This link joins a robot's shoulder to its elbow, 200 a year. The elbow axis crosses the link's axis 547 mm from the link's open end. There a drive goes in: a 126 mm flange that seats 69 mm deep on twelve M4 screws (117 mm circle) and a 5 mm dowel, with a 99 mm body behind it and electronics to 175 mm depth. In front of it a 134 mm light ring is pushed into the mouth by a lip, 131 mm across and 1.5 mm long, and its lead runs back past the drive's seat. The elbow body, 150 mm wide, turns ±150° and carries a 112 mm forearm. Two hubs pushed in from outside hold it, their flanges seating 87 mm from the middle: 100 mm flange, 78 mm neck, eight M5 on 89 mm and a 5 mm dowel; and 73 mm, 54 mm, four M4 on 64 mm. Static loads are 157 N m at the elbow and 320 N m at the open end. Wires run inside, out of spray, and must be reachable.

A hollow link that opens into a fork suits a sand casting with one core, in A356. Milling it from solid would turn most of a 47 kg block into chips.

The tube's wall is 5.5 mm; round the drive's flange it is bored down to 3.7 mm, but there the drive carries the bending. At the slim neck about 240 N m acts on 52,000 mm³, or 5 MPa, so casting and stiffness set the wall, not strength. The cheeks stand 155 mm apart and clear the elbow by 2.5 mm a side, so they can stay as cast. The saddle between them lies 150 mm behind the axis and runs out to 255 mm at top and bottom, which lets the forearm fold back.

Each cheek has a milled face 108 mm from the middle, with an egg-shaped opening for hub and wires and four M3 threads for a cover. A notch beside the drive's seat passes a lead.

The model, in build123d:

```python
"""Upper arm. X runs along the link from the shoulder's axis: the open end is at x = 153, and the elbow's axis at x = 700, along Y.
The cheek at -Y takes the larger hub."""

import math
from bisect import bisect
from dataclasses import dataclass, replace
from itertools import accumulate
from build123d import *

UPPER_ARM = 700
A3_MOUTH = 153
A4_MOUTH = 64
A3_AT = Plane((A3_MOUTH, 0, 0), (0, -1, 0), (-1, 0, 0))
A4_AT = Plane((0, -A4_MOUTH, 0), (1, 0, 0), (0, -1, 0))
A4_IDLE = Plane((0, A4_MOUTH, 0), (1, 0, 0), (0, 1, 0))
A4_IN_ARM, A4_IDLE_IN_ARM = (Plane(Pos(UPPER_ARM, 0, 0) * p.location) for p in (A4_AT, A4_IDLE))
PITCH = {2.5: 0.45, 3: 0.5, 4: 0.7, 5: 0.8, 6: 1, 8: 1.25, 10: 1.5, 12: 1.75, 16: 2}
CLEARANCE = {2.5: 2.9, 3: 3.4, 4: 4.5, 5: 5.5, 6: 6.6, 8: 9, 10: 11, 12: 13.5, 16: 17.5}
SUNK_HEAD, SUNK = 2.24, 0.3  # ISO 10642: head over thread; and how far it lies under a curved face


@dataclass(frozen=True)
class Board:
    """A round drive board. Sockets: radius and angle about the joint's axis."""
    name: str
    d: float
    bore: float
    circle: float
    screw: float
    notch: float
    sockets: tuple
    bridge: tuple  # the cable bridge over it: its tongue's face and its back from the axis, and the knees of its arms from the middle


LARGE_BOARD = Board("large", 92, 24, 83, 3, 35, (("in", 27, 142), ("out", 27, 38), ("motor", 25.5, 270), ("brake", 30, 184), ("light", 34, 0), ("spare", 38, 345),
                                                 ("data in", 32, 107), ("data out", 32, 73)), (3.5, 16, 20))
SMALL_BOARD = Board("small", 67, 14, 60, 2.5, 27, (("in", 22.5, 143), ("out", 22.5, 37), ("motor", 21.5, 270), ("brake", 22, 182), ("light", 27, 5), ("spare", 23.5, 342),
                                                   ("data in", 28, 112), ("data out", 28, 68)), (2.5, 14, 14))
BOARD_THICKNESS = 1.6


@dataclass(frozen=True)
class Size:
    """One size of joint. Z runs out of the link's mouth. Screw circles are (thread, count, diameter)."""
    name: str
    skin: float  # the link's diameter at its light ring
    light: float  # the light ring's width
    band: tuple  # the output flange's rim: width, wall, radial screw, the wall of the spigot in it
    face: float  # the output bearing's face
    roller: tuple  # crossed roller bearing: bore, race, outside, width, the web over the cup, how far the inner ring stands out
    gear: tuple  # catalogue size, ratio, ring diameter, ring width, cup diameter, length, boss thickness
    limits: tuple  # of the gear: kind of cup, N m on average, repeated and in an emergency stop
    seal: tuple  # between wave generator and cable tube: bore, outside, width
    motor: tuple  # stator diameter, bore, length, rotor length, N m
    ball: tuple  # shaft bearing: name, bore, outside, width
    brake: tuple  # diameter, length, N m
    housing: tuple  # diameter behind the flange, wall under the gear, flange under the gear, bearing plate
    tube: tuple  # cable tube: bore, outside, the seat of the encoder ring
    dowel: float  # clocks the drive in its link, and what sits on its output
    mount: tuple
    output: tuple
    cup: tuple
    ring: tuple
    plate: tuple
    lead: tuple  # motor leads: radius, hole, wire, amps at the rated torque
    board: Board
    rating: tuple  # rated N m (the gear passes 75%), peak N m, degrees a second
    grams: tuple  # stator, rotor, brake
    sunk: float = 0  # how much deeper the whole drive lies in its link
    band_angles: tuple = (-10, 10)  # of the radial screws in each quarter
    counterbore: float = 0  # in the output flange, so that its screws go one diameter or more into the bearing
    ring_dowels: int = 0  # they take the circular spline's torque in an emergency stop

    band_start = property(lambda s: s.light + 0.5)
    band_end = property(lambda s: s.band_start + s.band[0])
    band_floor = property(lambda s: s.band_start + 3)
    band_d = property(lambda s: s.skin - 2 * BAND_COVER * bool(s.sunk))
    band_sink = property(lambda s: round(SUNK_HEAD * s.band[2] + 2 * SUNK, 2))
    spigot = property(lambda s: s.skin - 2 * s.band[1])
    spigot_bore = property(lambda s: s.spigot - 2 * s.band[3])
    flange_top = property(lambda s: s.band_floor + s.sunk)
    top = property(lambda s: s.face - s.roller[5])  # of the output bearing's outer ring, at its seal
    rim = property(lambda s: s.light - 5)  # the same, at its screws
    back = property(lambda s: s.top - s.roller[3])  # the output bearing's back
    cup_at = property(lambda s: s.face - s.roller[4])  # where the flexspline is screwed on
    clamp = property(lambda s: max(s.gear[6], s.cup[0] - 3))  # the thickness of the cable tube's flange
    seat = property(lambda s: s.cup_at - s.gear[5])  # under the circular spline
    nose = property(lambda s: s.seat + round(0.45 * s.gear[3]))  # of the motor shaft
    floor = property(lambda s: s.seat - s.housing[1])  # of the motor's room
    shoulder = property(lambda s: s.seat - s.housing[2])  # where the housing bears on its link
    link_seat = property(lambda s: s.shoulder - s.sunk)  # the same, from the link's mouth
    seat_end = property(lambda s: s.link_seat - 2 * s.mount[0] - 4)
    end = property(lambda s: s.floor - s.motor[2] - 2.5)  # of the housing
    rear_ball = property(lambda s: s.end + 1 + WAVE_SPRING)  # the shaft's shoulder at its rear bearing
    plate_end = property(lambda s: s.end - s.housing[3])
    brake_end = property(lambda s: s.plate_end - s.brake[1])
    board_at = property(lambda s: s.brake_end - 5)
    board_top = property(lambda s: s.board_at - BOARD_THICKNESS)  # the side with the sockets
    rotor_at = property(lambda s: s.floor - 1 - (s.motor[2] - s.motor[3]) / 2)


SIZE_32 = Size("32", skin=134, light=5, band=(18, 8, 5, 8), face=11, roller=(30, 100, 126, 15, 7, 11), gear=(32, 120, 110, 14, 82, 42, 3),
               limits=("long", 281, 459, 892), seal=(24, 32, 4), motor=(85, 60, 30, 19, 2.3), ball=("61806", 30, 42, 7), brake=(68, 12, 3),
               housing=(99, 9, 13, 7), tube=(20, 23, 22), dowel=5, mount=(4, 12, 117), output=(6, 8, 58), cup=(6, 12, 44), ring=(4, 12, 100),
               plate=(3, 4, 92), lead=(39, 8, "AWG16 PTFE", 12), board=LARGE_BOARD, rating=(205, 350, 150), grams=(400, 130, 280), ring_dowels=4)
SIZE_20 = Size("20", skin=112, light=5, band=(13, 5.5, 3, 5.5), face=3.5, roller=(20, 76, 103, 13, 9, 1), gear=(25, 100, 85, 7, 64, 17, 2),
               limits=("short", 75, 110, 184), seal=(16, 22, 3), motor=(68, 47, 18, 10, 0.7), ball=("61704", 20, 27, 4), brake=(52, 10, 0.8),
               housing=(80, 6, 6, 4), tube=(13, 15.4, 14.6), dowel=4, mount=(4, 8, 94), output=(4, 8, 62), cup=(4, 12, 33), ring=(3, 12, 75),
               plate=(2.5, 4, 74), lead=(30, 6, "AWG20 PTFE", 4), board=SMALL_BOARD, rating=(49, 82, 200), grams=(170, 50, 130))
FULL_RING = (-38, -24, -10, 10, 24, 38)
ROLL_32 = replace(SIZE_32, sunk=18, band_angles=FULL_RING, counterbore=2)
ROLL_20 = replace(SIZE_20, sunk=8, band_angles=FULL_RING, band=(15, 5.5, 4, 7))
BAND_COVER = 0.3
LIGHT_WALL = 3
LIGHT_LIP = 1.5
WAVE_SPRING = 1.5


@dataclass(frozen=True)
class Hub:
    """A hub that is pushed through a fork's cheek from outside"""
    seat: float  # of its flange, from the body's mouth
    flange: tuple  # diameter, thickness
    neck: float
    bore: float
    screws: tuple
    pilot: float = 0  # idle side: the bearing's bore
    bearing: tuple = ()  # idle side: name, outside, width, the boss round it and how far that stands out
    seal: float = 0  # idle side: the outside of the shaft seal before the bearing

    bearing_at = property(lambda h: h.bearing[4] - IDLE_SEAL - h.bearing[2])
    from_inside = property(lambda h: h.seal < h.bearing[1])  # its seat is bored through the drive's, and the bearing goes in that way


ELBOW_DRIVE_HUB = Hub(23, (100, 4), 78, 70, (5, 8, 89))
ELBOW_IDLE_HUB = Hub(23, (73, 4), 54, 43, (4, 4, 64), 50, ("61810", 65, 7, 82, 11), 62)
IDLE_SEAL = 3
UPPER_ARM_ROWS = [(A3_MOUTH, -67, 67, 67, 2, 2, 0), (230, -67, 67, 67, 2, 2, 0), (320, -64, 64, 62, 2, 2, 0),
                  (400, -62, 62, 57, 2.1, 2.1, 0), (460, -71, 71, 56, 2.3, 2.3, 0), (530, -99, 99, 56, 3, 3, 0.04),
                  (600, -125, 125, 59, 4, 4, 0.11), (665, -129, 129, 62, 4.7, 4.7, 0.15), (UPPER_ARM, -129, 129, 62, 4.7, 4.7, 0.15)]
WALL = 5.5
DECK = 6
SCALLOP = 20


@dataclass(frozen=True)
class Fork:
    """A fork. Lengths count back from its axis."""
    axis: float
    half: float  # of the gap between the cheeks, which stay as cast and clear the bands by 2.5
    straight: float  # where the cheeks turn into the saddle
    saddle: float
    scoop: float  # where the saddle runs out, at this height
    height: float
    fullness: float
    seam: float  # of the covers
    facet: float  # the covers' flat face
    cheek: float  # the cheeks' inner wall


ELBOW_FORK = Fork(UPPER_ARM, half=77.5, straight=66, saddle=150, scoop=255, height=57, fullness=0.3, seam=108, facet=126, cheek=11.5)
ELBOW_DRIVE_HATCH = ((UPPER_ARM, 51.5), (615, 32)), ((733, 46), (612, 43))
ELBOW_IDLE_HATCH = ((UPPER_ARM, 37.5), (615, 26)), ((724, 34), (612, 34))


def arch(x, y0, y1, height, n0, n1, taper):
    """The upper half of a link's section."""
    middle, half, fine = (y0 + y1) / 2, (y1 - y0) / 2, []
    for k in range(401):
        c, s = math.cos(k * math.pi / 400), math.sin(k * math.pi / 400) * (k < 400)
        n = n1 if c > 0 else n0
        reach = (abs(c) ** n + s ** n) ** (-1 / n)
        fine.append(Vector(x, middle + half * c * reach, height * s * reach * (1 - taper * c * reach)))
    run = [0, *accumulate((b - a).length for a, b in zip(fine, fine[1:]))]
    step = run[-1] / 14
    spots = [(bisect(run, step * k) - 1, step * k) for k in range(1, 14)]
    points = [fine[i] + (fine[i + 1] - fine[i]) * ((s - run[i]) / (run[i + 1] - run[i])) for i, s in spots]
    return Edge.make_spline([fine[0], *points, fine[-1]], [Vector(0, 0, step), Vector(0, 0, -step)], parameters=list(range(15)), scale=False)


def even(rows, count):
    """Rows at even steps, on curves that pass through the given ones and never overshoot them."""
    steps = [math.hypot(b[0] - a[0], max(abs(v - u) for u, v in zip(a[1:4], b[1:4]))) for a, b in zip(rows, rows[1:])]
    rates = [[(v - u) / h for u, v in zip(a, b)] for a, b, h in zip(rows, rows[1:], steps)]
    slopes = [rates[0], *([2 * p * q / (p + q) if p * q > 0 else 0 for p, q in zip(a, b)] for a, b in zip(rates, rates[1:])), rates[-1]]
    out = []
    for i in range(count):
        s, k = i * sum(steps) / (count - 1), 0
        while k < len(steps) - 1 and s > steps[k]:
            s, k = s - steps[k], k + 1
        t, h = s / steps[k], steps[k]
        out.append([(1 + 2 * t) * (1 - t) ** 2 * a + t * (1 - t) ** 2 * h * p + t * t * (3 - 2 * t) * b + t * t * (t - 1) * h * q
                    for a, b, p, q in zip(rows[k], rows[k + 1], slopes[k], slopes[k + 1])])
    return out


def inset(rows, wall):
    """The rows of the room behind a wall."""
    out = []
    for k, row in enumerate(rows):
        a, b = rows[max(k - 1, 0)], rows[min(k + 1, len(rows) - 1)]
        y0, y1, z = (wall * math.hypot(1, (b[i] - a[i]) / (b[0] - a[0])) for i in (1, 2, 3))
        out.append((row[0], row[1] + y0, row[2] - y1, row[3] - z, *row[4:]))
    return out


def body(rows, wall=0, barrel=False, count=16):
    """A smooth solid along X through the rows. With barrel, the last section is swung about Y to close the end."""
    arches = [arch(*row) for row in even(inset(rows, wall), count)]
    solid = Solid.make_loft([Wire([a, a.mirror(Plane.XY)]) for a in arches])
    if not barrel:
        return solid
    end = Face.revolve(arches[-1], 180, Axis((rows[-1][0], 0, 0), (0, 1, 0)))
    return Solid(Shell([*solid.faces().sort_by(Axis.X)[:-1], end])).fix()


def fork_gap(fork, cheek=0, floor=0):
    """The saddle-shaped room between a fork's cheeks; wider by cheek and deeper by floor for the inside of its wall."""
    outlines = []
    for level in range(-3, 4):
        z = level * 0.42 * fork.height
        flare = (z / fork.height) ** 2
        half = fork.half + cheek + 0.04 * (math.hypot(z, 30) - 30)  # draft
        bottom = fork.axis - fork.saddle - floor - (fork.scoop - fork.saddle) * flare * (1 + 1.6 * floor / fork.height)
        knee, top = fork.axis - fork.straight, fork.axis + 110
        bend = Edge.make_bezier((knee, half, z), (knee + (bottom - knee) * fork.fullness, half, z), (bottom, half * fork.fullness, z), (bottom, 0, z))
        side = [*(Vector(top + (knee - top) * k / 10, half, z) for k in range(10)), *(bend @ (k / 10) for k in range(11))]
        points = [*side, *(Vector(p.X, -p.Y, z) for p in side[-2::-1])]
        outlines.append(Wire([Edge.make_spline(points, parameters=list(range(len(points)))), Edge.make_line(points[-1], points[0])]))
    return Solid.make_loft(outlines)


def prism(corners, reach=200):
    """An outline in XY, drawn out to both sides."""
    return Solid.extrude(Face(Wire.make_polygon([(x, y, -reach) for x, y in corners])), (0, 0, 2 * reach))


def slab(y0, y1, x0=-400, x1=900, reach=200):
    return prism([(x0, y0), (x1, y0), (x1, y1), (x0, y1)], reach)


def block(xs, ys, zs):
    """A box between two values of x, of y and of z."""
    low, high = ([pick(v) for v in (xs, ys, zs)] for pick in (min, max))
    return Solid.make_box(*(b - a for a, b in zip(low, high)), Plane(tuple(low)))


def drum(d, z0, z1, plane=Plane.XY):
    """A cylinder on the plane's normal."""
    return Solid.make_cylinder(d / 2, abs(z1 - z0), plane.offset(min(z0, z1)))


def hatch(circles, y0, y1):
    """The egg-shaped opening under a cover."""
    (xa, ra), (xb, rb) = circles
    s = (ra - rb) / (xa - xb)
    c = math.sqrt(1 - s * s)
    a, b = ([Vector(x - r * s, y0, way * r * c) for way in (1, -1)] for x, r in circles)
    rim = Wire([Edge.make_three_point_arc(a[0], (xa + ra, y0, 0), a[1]), Edge.make_line(a[1], b[1]),
                Edge.make_three_point_arc(b[1], (xb - rb, y0, 0), b[0]), Edge.make_line(b[0], a[0])])
    return Solid.extrude(Face(rim), (0, y1 - y0, 0))


def profile(*corners):
    """The half section of a turned piece, in XZ. Corners are (diameter, z), or (diameter, z, chamfer)."""
    sharp, points = [Vector(c[0] / 2, 0, c[1]) for c in corners], []
    for k, (corner, at) in enumerate(zip(corners, sharp)):
        beside = (sharp[k - 1], sharp[(k + 1) % len(sharp)])
        points += [at + (p - at).normalized() * corner[2] for p in beside] if len(corner) > 2 else [at]
    return Face(Wire.make_polygon(points))


def polar(r, angle):
    return r * math.cos(math.radians(angle)), r * math.sin(math.radians(angle))


def circle(screws, start=None):
    """The places of a screw circle; the first lies half a step from X unless start says otherwise."""
    _, count, d = screws
    return [polar(d / 2, (180 / count if start is None else start) + 360 * k / count) for k in range(count)]


@dataclass
class Holes:
    """Like holes that go down from a plane. A blind thread is drilled three pitches deeper, and a blind reamed hole 1 deeper."""
    plane: Plane
    spots: list
    d: float
    depth: float
    kind: str = "through"  # or flat, reamed, blind reamed, tapped, blind tapped
    countersink: float = 0

    def solids(self):
        mouth = [(self.countersink, 0), (self.d, (self.d - self.countersink) / 2)] if self.countersink else [(self.d, 0)]
        steps = [(self.d, -self.depth)]
        if self.kind == "blind tapped":
            core = self.d - PITCH[self.d]
            steps += [(core, -self.depth), (core, -self.depth - 3 * PITCH[self.d])]
        if self.kind == "blind reamed":
            steps += [(self.d - 0.1, -self.depth), (self.d - 0.1, -self.depth - 1)]
        hole = Solid.revolve(profile((0, 0), *mouth, *steps, (0, steps[-1][1])), 360, Axis.Z)
        return [hole.moved(place) for place in self.places()]

    def places(self, lift=0):
        return [self.plane.location * Pos(x, y, lift) for x, y in self.spots]

    def threads(self):
        return [{"male": False, "d": self.d, "pitch": PITCH[self.d], "from": list(a.position), "to": list(b.position)}
                for a, b in zip(self.places(), self.places(-self.depth))]


def drill(*patterns):
    """Cuts holes into the piece that is being built."""
    for holes in patterns:
        add(holes.solids(), mode=Mode.SUBTRACT)


def down_from(z, plane=Plane.XY):
    return plane.offset(z)


def dowel_hole(plane, screws, d, depth, kind="reamed"):
    """On a screw circle, at -X."""
    return Holes(plane, [(-screws[2] / 2, 0)], d, depth, kind)


def seat_steps(s):
    """The bores that take a drive and its light ring: diameter and depth"""
    return [(s.skin - LIGHT_WALL, LIGHT_LIP + 0.2), (s.roller[2] + 0.6, -s.link_seat), (s.housing[0], -s.seat_end)]


def closed_link(s):
    """Upper arm and forearm have no hatch near their first drive, which so goes in with all its leads plugged."""
    return s in (ROLL_32, ROLL_20)


def lead_scallop(s):
    """The middle of the notch by which the light's lead passes the seat of a closed link."""
    return s.mount[2] / 2 + 3 - SCALLOP / 2


def seat_holes(s, at):
    top, depth = down_from(s.link_seat, at), s.link_seat - s.seat_end
    lead = [] if closed_link(s) else [Holes(top, [(s.mount[2] / 2, 0)], CLEARANCE[s.mount[0]], depth)]
    return [Holes(top, circle(s.mount), s.mount[0], depth, "tapped"), dowel_hole(top, s.mount, s.dowel, depth), *lead]


def bore_steps(steps, at):
    """Bores the piece that is being built."""
    for d, depth in steps:
        add(drum(d, -depth, 0, at), mode=Mode.SUBTRACT)


def cut_seat(s, at):
    bore_steps(seat_steps(s), at)
    if closed_link(s):
        drill(Holes(down_from(s.link_seat, at), [(lead_scallop(s), 0)], SCALLOP, s.link_seat - s.seat_end))
        add(block((0, lead_scallop(s)), (-SCALLOP / 2, SCALLOP / 2), (s.seat_end, s.link_seat)).moved(at.location), mode=Mode.SUBTRACT)
    drill(*seat_holes(s, at))


def deck_plane(y, x=0):
    """The face that a cover lies on."""
    return Plane((x, y, 0), (1, 0, 0), (0, math.copysign(1, y), 0))


def cover_spots(opening):
    return [(x, way * z) for x, z in opening[1] for way in ((1, -1) if z else (1,))]


def deck_holes(opening, y):
    return Holes(deck_plane(y), cover_spots(opening), 3, DECK + 2, "blind tapped")


def cheek_steps(fork, hub, at):
    """The seat and the bore of a hub, from the deck."""
    return [(hub.flange[0] + 1, fork.seam - abs(at.origin.Y) - hub.seat), (hub.neck, fork.seam - fork.half + 1)]


def cheek_holes(fork, hub, at):
    """For a hub's screws, and a drive hub's dowel."""
    top, depth = down_from(hub.seat, at), abs(at.origin.Y) + hub.seat - fork.half
    return [Holes(top, circle(hub.screws), hub.screws[0], depth, "tapped"), *[dowel_hole(top, hub.screws, hub.screws[0], depth)] * (not hub.bearing)]


ELBOW_CHEEKS = [(-1, ELBOW_DRIVE_HUB, A4_IN_ARM, ELBOW_DRIVE_HATCH), (1, ELBOW_IDLE_HUB, A4_IDLE_IN_ARM, ELBOW_IDLE_HATCH)]


def cut_cheeks(fork, cheeks):
    for side, hub, at, opening in cheeks:
        bore_steps(cheek_steps(fork, hub, at), deck_plane(side * fork.seam, fork.axis))
        drill(*cheek_holes(fork, hub, at), deck_holes(opening, side * fork.seam))


def fork_outside(rows, fork, stock=0):
    with BuildPart() as outside:
        add(body(rows, barrel=True))
        add(slab(-fork.seam - stock, fork.seam + stock), mode=Mode.INTERSECT)
        add(fork_gap(fork), mode=Mode.SUBTRACT)
    return outside.part


def fork_room(rows, fork, cheeks):
    with BuildPart() as room:
        add(body(rows, WALL, barrel=True))
        add(slab(DECK - fork.seam, fork.seam - DECK), mode=Mode.INTERSECT)
        add(fork_gap(fork, fork.cheek, WALL + 1), mode=Mode.SUBTRACT)
        for side, _, _, opening in cheeks:
            add(hatch(opening[0], side * (fork.seam - DECK - 1), side * (fork.seam + 1)))
    return room.part


def upper_arm_room():
    with BuildPart() as room:
        add(fork_room(UPPER_ARM_ROWS, ELBOW_FORK, ELBOW_CHEEKS))
        split(bisect_by=A3_AT.offset(ROLL_32.seat_end), keep=Keep.BOTTOM)
    return room.part


with BuildPart() as arm:
    add(fork_outside(UPPER_ARM_ROWS, ELBOW_FORK))
    add(upper_arm_room(), mode=Mode.SUBTRACT)
    cut_seat(ROLL_32, A3_AT)
    cut_cheeks(ELBOW_FORK, ELBOW_CHEEKS)

result = arm.part
```
